- The first bone of a prosthetic finger, between knuckle and fingertip; 600 a year.
- Datum: knuckle axle. y runs toward the palm, z toward the tip, in mm.
- Knuckle: 12.5 wide over its bushes. Its 4 mm axle is held in this part, with a 5.4 mm head.
- Fingertip: 11.1 wide over its bushes, on a 3 mm axle at (6.7, 32.8). It needs a stop just past straight, 11 behind that axle.
- A rocker, 7.2 wide, turns on the knuckle axle and pushes at z = 5.2, behind the axle, with up to 1.5 N m. The link may fold 35° away from it; the rocker's 1 mm radius horns, centred at (0.5, 7.6), then stop it.
- A 3.6 mm spring from the rocker hooks on at (-2.4, 22.5).
- A rod with a 10.6 wide pad sinks in from the palm's side as the finger bends.
- Neighbouring fingers are 19.3 away. Knocks and sweat.

This part is a hollow bone with a fork at each end. Milling it would take many set-ups for the inner rooms and the curved outside. At 600 a year, investment casting in A356 gives both. Both bores are reamed in one jig, so that the axles are parallel.

The knuckle's fork opens 12.7 mm for 12.5 mm of bushes. Its arms are 1.5 mm thick, which makes the link 15.7 mm wide and leaves 3.6 mm to the next finger. The ears at the far end stand 11.4 mm apart and are 1.6 mm thick. The pad sinks between them with 0.4 mm a side.

A flat at z = 5.2 takes the rocker's push. Beyond it a socket, 7.8 mm wide, lets the horns swing 35° before they meet its wall. The spring's 2 mm post is cast in, and so is the forked stop for the fingertip. The waist and the oval scoop in each shoulder take out metal.

CAD program (FreeCAD, mm):

```python
"""Proximal link."""

import FreeCAD as App
import Part
from FreeCAD import Vector
from math import asin, atan2, copysign, cos, degrees, dist, pi, radians, sin, tan

MIDDLE_JOINT = (6.7, 32.8)  # from the knuckle axle, on the proximal link
FOLD_ANGLE = 35
KNUCKLE_AXLE_D = 4
AXLE_D = 3
PIN_D = 2
THIN_HEAD_H = 0.6
HEAD_SEAT_D = 4.2
CHEEK_R = 4.7
LINK_ROWS = [(-6, 17.4, -11.6, 6.4), (3, 16.1, -10.6, 6.4), (10, 15, -9.2, 6.2), (17, 14.4, -7.3, 6), (26, 14.8, -5, 5.4), (37, 16.4, -3.6, 5)]
LINK_W, LINK_END, FORK_W, FORK_END = 15.7, 25.6, 12.7, 5.2
EAR_R, EARS_W, EARS_GAP, EAR_ROOT = 2.9, 14.6, 11.4, 22
SCOOP_AT, SCOOP_R, SCOOP_HALF, SCOOP_LEAN = (9.1, -8.7, 14.4), 6.4, 11.6, 14
CHANNEL_W, MOUTH_W, MOUTH_Y, SOCKET_END = 8.6, 7.8, -8.4, 9.2
STOP_W, STOP_END, STOP_NOTCH = 3.4, 29.8, 1.2
AXLE_SEAT_D = 5.5
HORN = (0.5, 7.6)
HORN_R = 1
SPRING_POST = (-2.4, 22.5)
SPRING_ROOM = 4.2
POST_END = -0.9


def turned(point, angle):
    """A side-view point turned toward the palm."""
    (y, z), a = point, radians(angle)
    return y * cos(a) + z * sin(a), z * cos(a) - y * sin(a)


def polar(radius, angle, centre=(0, 0)):
    return centre[0] + radius * cos(radians(angle)), centre[1] + radius * sin(radians(angle))


def heading(a, b):
    return degrees(atan2(b[1] - a[1], b[0] - a[0]))


def outline(corners):
    """The face inside a line drawn tight round corners and circles."""
    rings = [(c[:2], c[2] if len(c) > 2 else 0) for c in corners]
    runs, bends, edges = [], [], []
    for (a, ra), (b, rb) in zip(rings, rings[1:] + rings[:1]):
        out = heading(a, b) - 90 + degrees(asin(max(-1, min(1, round((ra - rb) / dist(a, b), 10)))))
        runs.append((polar(ra, out, a), polar(rb, out, b), out))
    for c, (centre, r), (_, start, was), (end, _, now) in zip(corners, rings, runs[-1:] + runs, runs):
        swing = (now - was) % 360
        if len(c) > 3:  # a rounded corner
            swing = (swing + 180) % 360 - 180
            r = copysign(c[3], swing)
            trim = r * tan(radians(swing / 2))
            start, end = polar(trim, was - 90, c), polar(trim, now + 90, c)
            centre = polar(-r, was, start)
        bends.append((start, polar(r, was + swing / 2, centre), end))
    for (start, middle, end), (after, _, _) in zip(bends, bends[1:] + bends[:1]):
        if dist(start, end) > 1e-4:
            edges.append(Part.Arc(Vector(*start, 0), Vector(*middle, 0), Vector(*end, 0)).toShape())
        if dist(end, after) > 1e-4:
            edges.append(Part.LineSegment(Vector(*end, 0), Vector(*after, 0)).toShape())
    return Part.Face(Part.Wire(edges))


def across(corners, width):
    """A side-view outline, drawn out evenly to both sides."""
    face = outline(corners)
    # x and y of the outline become y and z
    face.Placement = App.Placement(Vector(-width / 2, 0, 0), App.Rotation(Vector(1, 1, 1), 120))
    return face.extrude(Vector(width, 0, 0))


def axle_hole(point, width, hole_d, seat_d):
    """A hole right across at a side-view point, with a seat for a thin head in both side faces."""
    along = Vector(1, 0, 0)
    hole = Part.makeCylinder(hole_d / 2, width, Vector(-width / 2, *point), along)
    seats = [Part.makeCylinder(seat_d / 2, THIN_HEAD_H, Vector(x, *point), along) for x in (-width / 2, width / 2 - THIN_HEAD_H)]
    return hole.multiFuse(seats)


LINK = [(0, 0, CHEEK_R), (1, 7.5, 0, 5), (1.8, 18, 0, 25), (*MIDDLE_JOINT, EAR_R), (-2, LINK_END, 0, 1.5), (-13, LINK_END), (-13, 3.2), (-6, 2.3, 0, 2)]
LINK_FORK = [(-14, -8), (8, -8), (8, FORK_END), (-5.5, FORK_END, 0, 1), (-5.5, 2.4), (-14, 2.4)]
LINK_MOUTH = [(MOUTH_Y, -8), (0, -8), (0, FORK_END), (MOUTH_Y, FORK_END, 0, 1)]
FOLD_STOP_Y = turned(HORN, -FOLD_ANGLE)[0] - HORN_R
LINK_SOCKET = [(FOLD_STOP_Y, FORK_END), (14, FORK_END), (14, SOCKET_END), (FOLD_STOP_Y, SOCKET_END, 0, 1)]
LINK_GROOVE = [(-7, FORK_END), (0, FORK_END), (0, LINK_END), (-3, LINK_END), (-3, SPRING_POST[1]), (-4.5, SPRING_POST[1])]
LINK_CHANNEL = [(-0.8, SOCKET_END), (14, SOCKET_END), (14, 27), (-2.5, 27)]
LINK_EARS = [(2.4, 17), (14, 17), (14, 40), (-3.2, 40), (-3.2, LINK_END), (2.4, LINK_END)]
LINK_STOP = [(-4.8, LINK_END - 2), (-3.2, LINK_END - 2), (-3.2, LINK_END), (-3.9, STOP_END), (-5.3, STOP_END)]


def link_blank():
    """The proximal link's outside: waisted, with a scoop in each shoulder and flat ears."""
    ellipse = Part.Ellipse(Vector(0, 0, SCOOP_HALF), Vector(SCOOP_R, 0, 0), Vector(0, 0, 0))
    chord = Part.LineSegment(Vector(0, 0, -SCOOP_HALF), Vector(0, 0, SCOOP_HALF))
    profile = Part.Face(Part.Wire([ellipse.toShape(0, pi), chord.toShape()]))
    scoop = profile.revolve(Vector(0, 0, 0), Vector(0, 0, 1), 360)

    rows = []
    for z, width, back, radius in LINK_ROWS:
        row = outline([(width / 2, 12), (-width / 2, 12), (-width / 2, back, 0, radius), (width / 2, back, 0, radius)])
        rows.append(row.translated(Vector(0, 0, z)).OuterWire)
    blank = Part.makeLoft(rows, True, False, False, 8)
    # the side view, already open between the ears
    blank = blank.common(across(LINK, LINK_W).cut(across(LINK_EARS, EARS_GAP)).removeSplitter())
    for x in (EARS_W / 2, -EARS_W / 2 - 2):
        blank = blank.cut(Part.makeBox(2, 20, 20, Vector(x, -10, EAR_ROOT)))
    x, y, z = SCOOP_AT
    for way, spin in ((1, 0), (-1, 180)):  # the scoop's seam stays outside the link
        lean = App.Rotation(Vector(1, 0, 0), -SCOOP_LEAN) * App.Rotation(Vector(0, 1, 0), -4 * way)
        hollow = scoop.copy()
        hollow.Placement = App.Placement(Vector(way * x, y, z), lean * App.Rotation(Vector(0, 0, 1), spin))
        blank = blank.cut(hollow)
    return blank.fuse(across(LINK_STOP, STOP_W))  # the forked stop that the fingertip's heel meets just past straight


def link_rooms():
    """What is hollow in the proximal link: from the knuckle's end, and from the palm's side."""
    channel = across(LINK_CHANNEL, CHANNEL_W).multiFuse([
        across([(-7, STOP_END - 2), (0, STOP_END - 2), (0, STOP_END + 2), (-7, STOP_END + 2)], STOP_NOTCH),
        across(LINK_SOCKET, MOUTH_W),  # for the rocker's horns
        across(LINK_GROOVE, SPRING_ROOM),  # for the return spring
    ]).removeSplitter()
    # the post on which the spring hooks
    post = Part.makeCylinder(PIN_D / 2, SPRING_ROOM, Vector(0, POST_END - SPRING_ROOM, SPRING_POST[1]), Vector(0, 1, 0))
    fork = across(LINK_FORK, FORK_W).fuse(across(LINK_MOUTH, MOUTH_W)).removeSplitter()
    return fork, channel.cut(post)


link = link_blank()
for room in link_rooms():
    link = link.cut(room)
link = link.cut(axle_hole((0, 0), LINK_W, KNUCKLE_AXLE_D, AXLE_SEAT_D))
link = link.cut(axle_hole(MIDDLE_JOINT, EARS_W, AXLE_D, HEAD_SEAT_D))

result = link
Part.show(result)
```
